This rail is the upper front edge of the bed on a machine that feeds finger-jointed timber. One a machine, 40 a year.

Take x from the entry end, y rearward from the skirts' back face, z from the floor.
- The bed is 5,150 mm long. Four steel legs, 75 x 40 mm, end under the rail at z 685, centred at x 37.5, 1,712.5, 3,437.5 and 5,112.5.
- Over each leg a 75 mm wide cross member comes in from the rear, between z 690 and 730, up to y 5.
- A strip for the covers stands on top at z 760.
- Three removable skirts lie on the front, fitted from outside. Their 6.6 mm holes are at z 721, x 45, 585.7, 1,126.3, 1,667, 1,757, 2,316.3, 2,875.7, 3,435, 3,525, 4,051.7, 4,578.3 and 5,105.
- Three plates below share the width screws' push of 1,550 N along y, at z 605.

Glue and chips fall on it.

The rail has to take cross members from behind and offer skirts a flat face in front. A channel with its back outward does both. I use 75 x 40 x 5 mm in S235, sawn to 5,150 mm in one piece and welded to the legs.

The cross members enter between the flanges and stand on the lower one, so each is held by the rail's shape as well as by its weld.

The width screws twist the rail. Each plate takes 1,550 / 3 = 517 N, 117.5 mm below the rail's middle, or 61 N m. An open channel is weak in torsion, but even if all of it went to one side the stress would be 61,000 x 5 / 6,040 = 50 MPa.

The skirts' twelve M6 threads are cut straight into the web. Its 5 mm gives five turns, enough for sheet covers, and no nut has to be held behind. The other neighbours are welded on and need no holes.

The part in OpenSCAD (millimetres):

```openscad
// Front top rail. x = 0 at the entry end and the rail runs toward -x, so distances from that end are negative here.
// y = 0 on the skirts' back face, z = 0 on the floor.

$fn = 96;
eps = 0.01;

BED_L = 5150;
BED_TOP = 760;
CHANNEL_W = 75;
CHANNEL_D = 40;
CHANNEL_T = 5;
TOP_RAIL_Z = BED_TOP - CHANNEL_W;
SKIRT_SEAMS = [0, -1712, -3480, -BED_L];
SKIRT_EDGE = 45;
SKIRT_SCREW_Z = 721;
SKIRT_SCREW_D = 6;

// Evenly spaced places, both ends included.
function spread(first, last, count) =
    [for (i = [0 : count - 1]) first + (last - first) * i / (count - 1)];

SKIRT_SCREW_X = [
    for (i = [0 : len(SKIRT_SEAMS) - 2])
        each spread(SKIRT_SEAMS[i] - SKIRT_EDGE, SKIRT_SEAMS[i + 1] + SKIRT_EDGE, 4)
];

// Rolled channel: its back on the second axis, its flanges along the first. Its taper and root radii are left off
module channel_outline(width = CHANNEL_W, depth = CHANNEL_D) {
    difference() {
        square([depth, width]);
        translate([CHANNEL_T, CHANNEL_T])
            square([depth, width - 2 * CHANNEL_T]);
    }
}

difference() {
    translate([-BED_L, 0, TOP_RAIL_Z])
        rotate([90, 0, 90])
            linear_extrude(height = BED_L)
                channel_outline();

    for (x = SKIRT_SCREW_X)
        translate([x, -eps, SKIRT_SCREW_Z])
            rotate([-90, 0, 0])
                cylinder(d = SKIRT_SCREW_D, h = CHANNEL_T + 2 * eps);
}
```
